This is the lowest structural plate of a four-motor camera drone. Coordinates in mm: x from the centre line, y toward the tail.

- Four 8 mm arms lie on it, with a second 3 mm plate on top of them. Each arm is clamped between the two plates by an M4 screw, driven from above with nothing held below, at (±30.3, -71.4) or (±25.5, 15.4), and by an M3 screw from below at (±12, -47) or (±12, 5).
- M3 screws from below also hold posts at (±12, -92) and (±12, 65), and a nose cage at (±16, -121.5) and (±16, -112.5).
- Drivers pass upward at (±15.3, -36.3 and -5.8), 6 mm wide, and at (±12.8, 16.3 and 41.8), 4.2 mm wide.
- It closes a tail housing whose openings lie within 15 mm of the centre line, from y 50 to 82.
- Each motor lifts 40 N, the rear ones about 208 mm outside the edge of their clamps.
- No carbon- or glass-epoxy sheet is stocked. Make 1,000 a year.

The plate has to clamp four long levers, yet everything it meets is flat. It is therefore one routed sheet of 3 mm phenolic laminate, light and with no bends.

Each M4 screw gets a rounded ear of 8 mm radius. The 5.4 mm hole takes the shank of a press nut fitted from below, so tightening pulls the nut into the plate. That leaves 5.3 mm of laminate around the hole.

Between the ears the plate narrows to 45 mm. This still leaves 4.2 mm outside the 6 mm driver holes. The nose is 38 mm wide, enough to carry the cage screws at x = 16, and ends in a blunt point. The tail runs back to y = 83.5 and covers the housing's openings.

The rear arms bring about 40 x 0.208 = 8.3 N m each to their clamps. I estimate about 52 MPa in the plate, which is near phenolic's long-term limit, so it needs a load test.

CAD program (build123d, mm):

```python
"""Bottom plate."""

import math
from build123d import *

M3_CLEAR = 3.2
M4_PRESS_NUT = (5.4, 7.9, 2)
BOTTOM_T = 3
FRONT_MOTOR, FRONT_SWEEP = (211, -100), -9
REAR_MOTOR, REAR_SWEEP = (182, 165), 43.7
FRONT_EAR_U, REAR_EAR_U = -183, -216.5
ARM_HALF = 8
STACK_Y, VIDEO_Y = -21, 29
LARGE_PATTERN = 30.5
WHOOP_PATTERN = 25.5
POST_X = 12
SHORT_POST_Y, NOSE_POST_Y, TAIL_POST_Y = (STACK_Y - 26, STACK_Y + 26), -92, 65
STACK_ACCESS_D, VIDEO_ACCESS_D = 6, 4.2  # a driver reaches these screws through the bottom plate
EAR_R = 8
CHIN = [(0, -134, 8), (16, -128.8, 3), (19, -125.5, 3)]
BOTTOM_NOSE = [*CHIN, (19, -99, 3), (22, -93, 3)]
BOTTOM_WAIST = 22.5
WAIST_FRONT_Y = -45
TAIL_BACK = [(16, 78, 1), (12, 83.5, 1)]
BOTTOM_TAIL = [(20.5, 49.5, 10), (17.5, 61.5, 10), *TAIL_BACK]  # it closes the tail mount from below
FRONT_EAR_TIP = 45.5
CHEEK_X = 13.5
CHEEK_T = 5
CHEEK_SCREW_X = CHEEK_X + CHEEK_T / 2
CHEEK_FOOT_Y = (-121.5, -112.5)


def outline(points):
    """A face from its corners; a corner's third number is its radius."""
    with BuildSketch() as sketch:
        with BuildLine():
            if any(len(p) > 2 for p in points):
                FilletPolyline([p[:2] for p in points], radius=[p[2] if len(p) > 2 else 0 for p in points], close=True)
            else:
                Polyline(points, close=True)
        make_face()
    face = sketch.face()
    return face if face.normal_at().Z > 0 else -face


def both_sides(half):
    """Corners of an outline that is symmetric about x = 0."""
    return [*half, *[(-p[0], *p[1:]) for p in reversed(half) if p[0]]]


def square(pitch, y):
    return [(sx * pitch / 2, y + sy * pitch / 2) for sy in (-1, 1) for sx in (1, -1)]


def pairs(x, *ys):
    return [(side * x, y) for y in ys for side in (1, -1)]


def xy(location, *point):
    at = (location * Pos(*point)).position
    return at.X, at.Y


def edge_at(arm, u, v, opening, x=None, y=None):
    """Where an arm's edge, which leaves (u, v) toward the root, crosses that x or y of the frame."""
    (x0, y0), (x1, y1) = xy(arm, u, v), xy(arm, u - 1, v + math.tan(math.radians(opening)))
    t = (x - x0) / (x1 - x0) if y is None else (y - y0) / (y1 - y0)
    return x0 + t * (x1 - x0), y0 + t * (y1 - y0)


FRONT_ARM, REAR_ARM = Pos(*FRONT_MOTOR) * Rot(0, 0, FRONT_SWEEP), Pos(*REAR_MOTOR) * Rot(0, 0, REAR_SWEEP)
FRONT_EAR, REAR_EAR = xy(FRONT_ARM, FRONT_EAR_U, 0), xy(REAR_ARM, REAR_EAR_U, 0)
EAR_SCREWS = pairs(*FRONT_EAR) + pairs(*REAR_EAR)
SHORT_POSTS, NOSE_POSTS, TAIL_POSTS = pairs(POST_X, *SHORT_POST_Y), pairs(POST_X, NOSE_POST_Y), pairs(POST_X, TAIL_POST_Y)
CHEEK_FEET = pairs(CHEEK_SCREW_X, *CHEEK_FOOT_Y)
STACK_SCREWS, VIDEO_SCREWS = square(LARGE_PATTERN, STACK_Y), square(WHOOP_PATTERN, VIDEO_Y)


def ears(waist):
    """The corners of a clamp plate's two left ears, with the waist between them."""
    front_y, rear_y = FRONT_EAR[1] - EAR_R, REAR_EAR[1] + EAR_R
    return [(FRONT_EAR_TIP, front_y, EAR_R), (waist + 3, WAIST_FRONT_Y - 3, 4), (waist, WAIST_FRONT_Y, 3),
            (*edge_at(REAR_ARM, 0, -ARM_HALF, 0, x=waist), 3), (*edge_at(REAR_ARM, 0, -ARM_HALF, 0, y=rear_y), EAR_R)]


lobes = ears(BOTTOM_WAIST)
with BuildPart() as part:
    with BuildSketch():
        add(outline(both_sides([*BOTTOM_NOSE, (BOTTOM_NOSE[-1][0], lobes[0][1], 2.2), *lobes, (BOTTOM_TAIL[0][0], lobes[-1][1], 2.2), *BOTTOM_TAIL])))
        with Locations(*SHORT_POSTS, *NOSE_POSTS, *TAIL_POSTS, *CHEEK_FEET):
            Circle(M3_CLEAR / 2, mode=Mode.SUBTRACT)
        with Locations(*EAR_SCREWS):
            Circle(M4_PRESS_NUT[0] / 2, mode=Mode.SUBTRACT)
        with Locations(*STACK_SCREWS):
            Circle(STACK_ACCESS_D / 2, mode=Mode.SUBTRACT)
        with Locations(*VIDEO_SCREWS):
            Circle(VIDEO_ACCESS_D / 2, mode=Mode.SUBTRACT)
    extrude(amount=BOTTOM_T)

result = part.part
```
